- Carries a prosthetic thumb's turning carrier, with the worm drive that swings it through 90 degrees.
- Datum: the thumb's upright axis, z 0 at the carrier's underside; y to the back of the hand.
- Carrier: 14.5 mm high, sweeping a radius of 9.4 mm, but only 9.1 mm where it passes +y, on 4 mm pivots above and below. Their bushes are 5.5 mm outside, 3 long.
- Under the carrier: a 3 mm thick gear wheel of 10.6 mm radius.
- Worm: along x, at y 13.5, z -1.5, 8 mm across. Its motor screws in from -x, M10 x 0.5, with its shoulder at x -13.
- It must be greased from +x with everything fitted.
- Beyond x 13.2 stands the palm's side wall. At z 3.6 it covers all that lies behind y 12.2.
- Base: a plate at z -8, with M2.5 screws from below at (-10.2, 5.4) and (-7.3, 0.2).
- Room: x -20 to 11, y -8 to 20, z up to 19.
- Load: 100 N at the teeth. Open to splashes. 100 a year.

The gears only run well if pivots and worm keep their 13.5 mm distance, so one solid piece holds all of them. It is milled from 6061 in five set-ups and black anodised.

The shape is a C. A lower eye and an upper one, 3.7 and 3.5 mm thick, hold the bushes and leave 0.1 mm of play at each end of the turning stack. Both bush seats are bored in one line. A neck joins the eyes from y 9.4 back, 0.3 mm outside the carrier's sweep there.

The worm's bore is stepped and entered from the motor's side alone, so thread, bearing seat and end seat share one axis. A slot 3.4 mm high lets the wheel in to meet the worm.

The grease port opens in the plain +x face, at y 11 and z 2.4. Its hole runs along the upper front of the worm's chamber and breaks into it, so grease lands on the thread. An M2 x 3 set screw shuts it, and a blunt 1.3 mm needle brings the grease.

The palm's side wall sets the port's place and size. Straight above the worm, at y 13.5 and z 3.6, a port would lie 1.3 mm behind the wall's edge, out of reach. At z 2.4 that edge is at y 12.3, and the M2 screw passes 0.3 mm in front of it. Its thread leaves 0.6 mm of metal to the body's front face. An M3 screw in the same place would run into the wall and leave only 0.1 mm.

The part in build123d (millimetres):

```python
"""Thumb bracket."""

import functools
import math
from build123d import *

MODULE = 0.6
SECTOR_TEETH = 21
WHEEL_TEETH = 33
WHEEL_W = 3
SHIFT = {SECTOR_TEETH: 0.3, WHEEL_TEETH: 0.1}  # of the profile, in modules
WORM_PITCH_D = 7
LEAD_ANGLE = math.degrees(math.asin(MODULE / WORM_PITCH_D))  # 4.9 degrees: it locks itself
LEAD = math.pi * MODULE / math.cos(math.radians(LEAD_ANGLE))
MESH_CENTRES = {teeth: round(teeth * LEAD / (2 * math.pi) + shift * MODULE + WORM_PITCH_D / 2, 2) for teeth, shift in SHIFT.items()}
CENTRES, THUMB_CENTRES = MESH_CENTRES.values()
THRUST_BEARING, THRUST_Z, THRUST_ROOM = (4, 9, 4), -10, 0.5  # F4-9M: bore, outside, height; it takes the thrust of a grip
WORM_BUSH_T = 2  # under the thrust bearing; it is faced to suit the end float
END_BUSH = (3, 5, 2)
END_Z = 2.5
CHAMBER_D, END_RELIEF_D, END_RELIEF = 8.4, 4.4, 0.5
MOTOR_Z = THRUST_Z - WORM_BUSH_T  # the face of the motor's pilot, which enters the bearing's seat
MOTOR_D = 10
MOTOR_PLAY = 0.1
MOTOR_THREAD = 6
MOTOR_NOSE = 1
MOTOR_RELIEF = (10.2, 2)
KNUCKLE_BUSH = (4, 5.5, 3)
LEAD_IN = 0.3
HOUSING_BACK = 16.5
CORNER_R = 1.6  # inside corners that a 3 mm cutter leaves
BLOCK_TOP = 2
CARRIER_H = HOUSING_BACK - BLOCK_TOP
PIVOT_GAP = 0.1
BRACKET_BASE, BRACKET_STEP, BRACKET_PLATE, BRACKET_EYE_R = -8, (-4.3, -6.8), 3.5, 4.3
BRACKET_NOSE = (MOTOR_Z - MOTOR_NOSE - MOTOR_THREAD, -6.7, 7.8, 19.2, 5)  # x from, x to, y from, y to, top
BRACKET_BODY = (6.2, 9.4, 10, 5.3, 2)  # x to, y from, top, radius about the worm, radius at the top
BRACKET_TOE, BRACKET_HEEL = [(BRACKET_NOSE[0], 3, 3), (-9.8, -3, 4), (BRACKET_STEP[0], -3)], 1.5
BRACKET_NECK = (-4.6, 0, 15)  # x from, x to, y to
BRACKET_WHEEL_SLOT = ((-8, 10.5), (-9.5, 8.4))  # x from, floor; its round end lies clear of the teeth
BRACKET_SCREWS = [(-10.2, 5.4), (-7.3, 0.2)]
GREASE_PORT, GREASE_STEPS = (11, 2.4), ((2, 3.5), (1.6, 6.2))  # y and z, in front of the palm's side wall; thread and core hole, for an M2 x 3 set screw
UP = (Align.CENTER, Align.CENTER, Align.MIN)
ALONG_X = Rot(0, 90, 0)
AGAINST_X = Rot(0, -90, 0)
AGAINST_Z = Rot(180, 0, 0)


def outline(corners):
    """A face through corners (u, v), or (u, v, r) where the corner is rounded."""
    points = [c[:2] for c in corners]
    if sum(a[0] * b[1] - b[0] * a[1] for a, b in zip(points, points[1:] + points[:1])) < 0:
        points.reverse()
    with BuildSketch() as sketch:
        Polygon(*points, align=None)
        for u, v, r in (c for c in corners if len(c) > 2):
            fillet(sketch.vertices().sort_by_distance((u, v, 0))[0], r)
    return sketch.sketch


def span(u0, u1, v0, v1, r=0):
    return outline([(u, v, r) if r else (u, v) for u, v in ((u0, v0), (u1, v0), (u1, v1), (u0, v1))])


def turned(corners):
    """The solid about z of a half section (r, z)."""
    with BuildPart() as part:
        revolve(Plane.XZ * outline(corners), Axis.Z)
    return part.part


def bore(*steps, point=0, lead=0):
    """A stepped hole down from z = 0: steps are (diameter, depth); point is the drill's angle, lead the chamfer of the mouth."""
    corners, top = [(0, 0)], 0
    for d, depth in steps:
        corners += [(d / 2 + lead, 0), (d / 2, -lead)] if lead and not top else [(d / 2, -top)]
        corners.append((d / 2, -depth))
        top = depth
    return turned(corners + [(0, -top - (d / 2 / math.tan(math.radians(point / 2)) if point else 0))])


def worm_bore(mouth):
    """Motor seat, thread and its relief, the seat of pilot and thrust bearing, the worm's chamber and the end bush's seat, entered at z = mouth."""
    shoulder = MOTOR_Z - MOTOR_NOSE
    steps = [(MOTOR_D + MOTOR_PLAY, shoulder - MOTOR_THREAD), (MOTOR_D, shoulder - MOTOR_RELIEF[1]), (MOTOR_RELIEF[0], shoulder), (THRUST_BEARING[1], THRUST_Z + THRUST_BEARING[2] + THRUST_ROOM),
             (CHAMBER_D, END_Z), (END_BUSH[1], END_Z + END_BUSH[2]), (END_RELIEF_D, END_Z + END_BUSH[2] + END_RELIEF)]
    return Pos(0, 0, mouth) * AGAINST_Z * bore(*[(d, z - mouth) for d, z in steps if z > mouth], lead=LEAD_IN)


def pin_bore(d, width):
    """A reamed hole along x through that width, with a lead-in at both ends."""
    r, x = d / 2, width / 2
    return ALONG_X * turned([(0, -x), (r + LEAD_IN, -x), (r, LEAD_IN - x), (r, x - LEAD_IN), (r + LEAD_IN, x), (0, x)])


BRACKET_WORM = Location(Plane((0, THUMB_CENTRES, -WHEEL_W / 2), x_dir=(0, 0, -1), z_dir=(1, 0, 0)))
BRACKET_FOOT, BRACKET_HEAD = -WHEEL_W - PIVOT_GAP, CARRIER_H + PIVOT_GAP  # the faces between which the carrier turns


def bracket_foot_plan():
    x, r = BRACKET_NOSE[0], BRACKET_EYE_R
    return outline([(x, THUMB_CENTRES), *BRACKET_TOE, (-2, -r, 3), (r, -r, r), (r, BRACKET_HEEL), BRACKET_BODY[:2], (BRACKET_BODY[0], THUMB_CENTRES)])


def bracket_pad_plan():
    """What stands on the wrist plate."""
    x0, x1, y0, y1, _ = BRACKET_NOSE
    return outline([(x0, y1), *BRACKET_TOE, (BRACKET_STEP[0], 3), (x1, y0), (x1, y1)])


def bracket_head_plan():
    (x0, x1, back), r = BRACKET_NECK, BRACKET_EYE_R
    return outline([(x0, back, 1), (x0, -r, r), (r, -r, r), (r, 2.5, 4), (x1, 7.8, 4.2), (x1, back, 1)])


def bracket_body_side():
    _, front, top, radius, top_r = BRACKET_BODY
    return outline([(front, BRACKET_STEP[1]), (THUMB_CENTRES + radius, BRACKET_STEP[1], radius), (THUMB_CENTRES + radius, top, top_r), (front, top)])


def wheel_slot(start):
    return span(start, BRACKET_BODY[0] + 2 * CORNER_R, BRACKET_FOOT, BRACKET_FOOT + WHEEL_W + 0.4, CORNER_R)


@functools.cache
def make_thumb_bracket():
    nose_from, nose_to, nose_front, nose_back, nose_top = BRACKET_NOSE
    body_to, body_front, body_top, *_ = BRACKET_BODY
    with BuildPart() as bracket:
        extrude(Plane.YZ.offset(nose_from) * span(nose_front, nose_back, BRACKET_BASE, nose_top), nose_to - nose_from)
        extrude(Plane.YZ.offset(nose_to) * bracket_body_side(), body_to - nose_to)
        extrude(Plane.XY.offset(BRACKET_STEP[1]) * bracket_foot_plan(), BRACKET_FOOT - BRACKET_STEP[1])
        extrude(Plane.XY.offset(BRACKET_BASE) * bracket_pad_plan(), BRACKET_STEP[1] - BRACKET_BASE)
        extrude(Plane.XY.offset(BRACKET_HEAD) * bracket_head_plan(), BRACKET_PLATE)
        with BuildSketch(Plane.XY.offset(body_top)):  # the neck
            add(bracket_head_plan())
            add(span(-20, 20, -20, body_front), mode=Mode.SUBTRACT)
        extrude(amount=BRACKET_HEAD - body_top)
        with Locations(Pos(body_to, *GREASE_PORT) * ALONG_X):
            add(bore(*GREASE_STEPS, point=140), mode=Mode.SUBTRACT)
        for start, floor in BRACKET_WHEEL_SLOT:
            extrude(Plane.XZ.offset(-floor) * wheel_slot(start), floor, mode=Mode.SUBTRACT)
        add(BRACKET_WORM * worm_bore(nose_from), mode=Mode.SUBTRACT)
        with Locations(Pos(0, 0, (BRACKET_STEP[1] + BRACKET_HEAD + BRACKET_PLATE) / 2) * AGAINST_X):
            add(pin_bore(KNUCKLE_BUSH[1], BRACKET_HEAD + BRACKET_PLATE - BRACKET_STEP[1]), mode=Mode.SUBTRACT)
        with Locations(*[(x, y, BRACKET_BASE) for x, y in BRACKET_SCREWS]):
            Cylinder(2.5 / 2, BRACKET_FOOT - BRACKET_BASE, align=UP, mode=Mode.SUBTRACT)
    return bracket.part


result = make_thumb_bracket()
```
